A small air cylinder clamps a fixture on a machine table, and needs a base. Datum: the clamping face is x = 0 with x running away from the fixture, y = 0 is the cylinder's axis, and z = 0 is the table top.

The cylinder's body is 48 long, 64 wide and 30 high with its axis at mid-height. That axis must lie at z = 30, and the body starts at x = 25. Its four M4 screws, at x = 33 and 65, y ±12, stand out 10 mm below it. The jaw hangs down to z = 3, and its back comes to x = 17 when open. The rod's plate passes above at z = 17.

The table offers M6 threads at x = 100 and 160, y ±32. Two M6 screw heads, 10 mm across, stand on it at (175, ±25) as a backstop. Thrust is 120 N at most. 60 wanted yearly.

The cylinder's axis is 15 mm above its own underside and must be 30 mm above the table, so the base is 15 mm thick. That clears the rod's plate by 2 mm and gives the M4 screws 10 mm of thread.

I mill it from 6061 plate, 152 x 84 mm. The front edge is at x = 18, 1 mm behind the open jaw. The rear edge is at x = 170 and lies against the two screw heads. They take the 120 N directly, so the holding screws need not rely on friction and the clamping face keeps its place.

At x = 160 the M6 screws pass plain 6.6 mm holes. At x = 100 they are sunk to a seat 5.5 mm above the table. The cylinder's M4 threads go right through, which is easy to tap. The upright corners have 2 mm chamfers.

The part in CadQuery (millimetres):

```python
"""Clamp base."""

import cadquery as cq


def grid(us, vs):
    return [(u, v) for u in us for v in vs]


def pair(half, middle=0):
    return (middle - half, middle + half)


CLEAR = {3: 3.4, 4: 4.5, 5: 5.5, 6: 6.6, 8: 9, 10: 11}
SINK = {3: 6, 4: 8, 5: 9.5, 6: 11, 8: 14, 10: 17}
SUNK_SEAT = 5.5  # height of the sunk M6 heads' seat above the underside
CLAMP_BASE_XS, CLAMP_BASE_W, CLAMP_BASE_T = (18, 170), 84, 15  # from the clamping face
CLAMP_SUNK, CLAMP_SCREWS = grid([100], pair(32)), grid([160], pair(32))
CYLINDER_SCREWS = grid((33, 65), pair(12))

base = (
    cq.Workplane("XY")
    .moveTo(sum(CLAMP_BASE_XS) / 2, 0)
    .rect(CLAMP_BASE_XS[1] - CLAMP_BASE_XS[0], CLAMP_BASE_W)
    .extrude(CLAMP_BASE_T)
    .edges("|Z")
    .chamfer(2)
)

top = cq.Workplane("XY", origin=(0, 0, CLAMP_BASE_T))
base = (
    base.copyWorkplane(top)
    .pushPoints(CYLINDER_SCREWS)
    .hole(4)
    .copyWorkplane(top)
    .pushPoints(CLAMP_SCREWS)
    .hole(CLEAR[6])
    .copyWorkplane(top)
    .pushPoints(CLAMP_SUNK)
    .cboreHole(CLEAR[6], SINK[6], CLAMP_BASE_T - SUNK_SEAT)
)

result = base
```
